A short hydraulic ram tilts a forklift's forks. Its base pin is held between two of these pieces, which stand on the back of the lift carriage's steel plate. Distances are from the pin's axis.

- Pin: 25 mm, level, 130 mm behind the plate, to which the piece is welded.
- The ram passes through a window in that plate, 82 mm wide. At its sides the window reaches from 37 mm below the axis to 46 mm above, with rounded corners.
- The ram's base is 81 mm wide and swings between the pair. Hoses and lift rams leave each piece the space from 41 to 55 mm off the centre line.
- The ram pushes the pin straight back, away from the plate, with 41.5 kN on the pair.
- A small strap on one piece's outer face keeps the pin in; it needs an M5 thread 40 mm from the axis, toward the plate.
- A valve begins 70 mm above the axis. As the carriage travels, it passes hose clamps and the mast frame's foot, which begin 38 mm behind the axis, and a pipe at 42 mm. The foot's inner corners are filled with a 12 mm radius, so it begins at 37 mm where it is 51 mm off the centre line, and at 34 mm where it is 55 mm off.

300 a year, two to each truck.

Each cheek is pulled away from the carriage plate with 20.75 kN, so the metal behind the pin matters most. A flat S355 plate, 10 mm thick and laser-cut, does it.

The eye is 72 mm high and ends 33 mm behind the pin's axis, 5 mm short of the hose clamps and 3.4 mm clear of the rounded corners of the mast frame's foot. That leaves 20 mm of metal behind the hole: 20,750 / (2 x 20 x 10) = 52 N/mm² in shear. Beside the hole, 467 mm² carry 44 N/mm².

Toward the carriage plate the cheek widens to 120 mm, for a longer weld. Its inner face is flush with the window's side, so a fillet fits on that face only past the window: 23 mm below and 14 mm above. If these 37 mm carry half the pull with a 4 mm throat, they see 10,375 / (37 x 4) = 70 N/mm². Fillets under 30 mm long don't count by themselves, so the weld runs on without a break round the cheek's upper and lower edges into the fillet on its outer face. Its upper edge stays 10 mm below the valve.

The hole is 25.3 mm with 1 mm lead-ins, so the pin goes through both cheeks after welding. The M5 thread lies ahead of the pin, so it doesn't weaken the ring of metal that the pin pulls on. Both cheeks have it, so they are one part.

The part in CadQuery (millimetres):

```python
"""Tilt cheek. Two of them hold the load's moment, 41.5 kN on the pin; no screw breaks the eye.

Drawn in the truck's coordinates: the pin's axis is at x = 100, y = 2155, the back of the carriage plate at x = -30, and +y is up.
"""

import cadquery as cq

LASER_PLAY = 0.3
LEAD_IN = 1
PIN_D = 25
FACE_X, FACE_T = -55, 25
FACE_BACK = FACE_X + FACE_T
TILT_BASE_X = 100
TILT_CHEEK_T = 10
TILT_EYE_END, TILT_EYE_HALF = 33, 36  # 20 mm of metal behind the pin
TILT_KEEPER_PITCH = 40
TILT_Z = 2155


def symmetric(*corners):
    """Corners (x, y) of a flat shape, given by its half at y > 0."""
    return [*corners, *[(x, -y) for x, y in corners[::-1]]]


plate = (
    cq.Workplane("XY", origin=(0, TILT_Z, 0))
    .polyline(symmetric((FACE_BACK, 60), (TILT_BASE_X - 20, TILT_EYE_HALF), (TILT_BASE_X + TILT_EYE_END, TILT_EYE_HALF)))
    .close()
    .extrude(TILT_CHEEK_T)
)

# Through the plate, with a lead-in at each end
plate = (
    plate.moveTo(TILT_BASE_X, 0)
    .circle((PIN_D + LASER_PLAY) / 2)
    .cutThruAll()
    .edges("%CIRCLE")
    .chamfer(LEAD_IN)
)

plate = plate.edges("|Z and >X").fillet(15)
plate = plate.moveTo(TILT_BASE_X - TILT_KEEPER_PITCH, 0).circle(5 / 2).cutThruAll()

result = plate
```
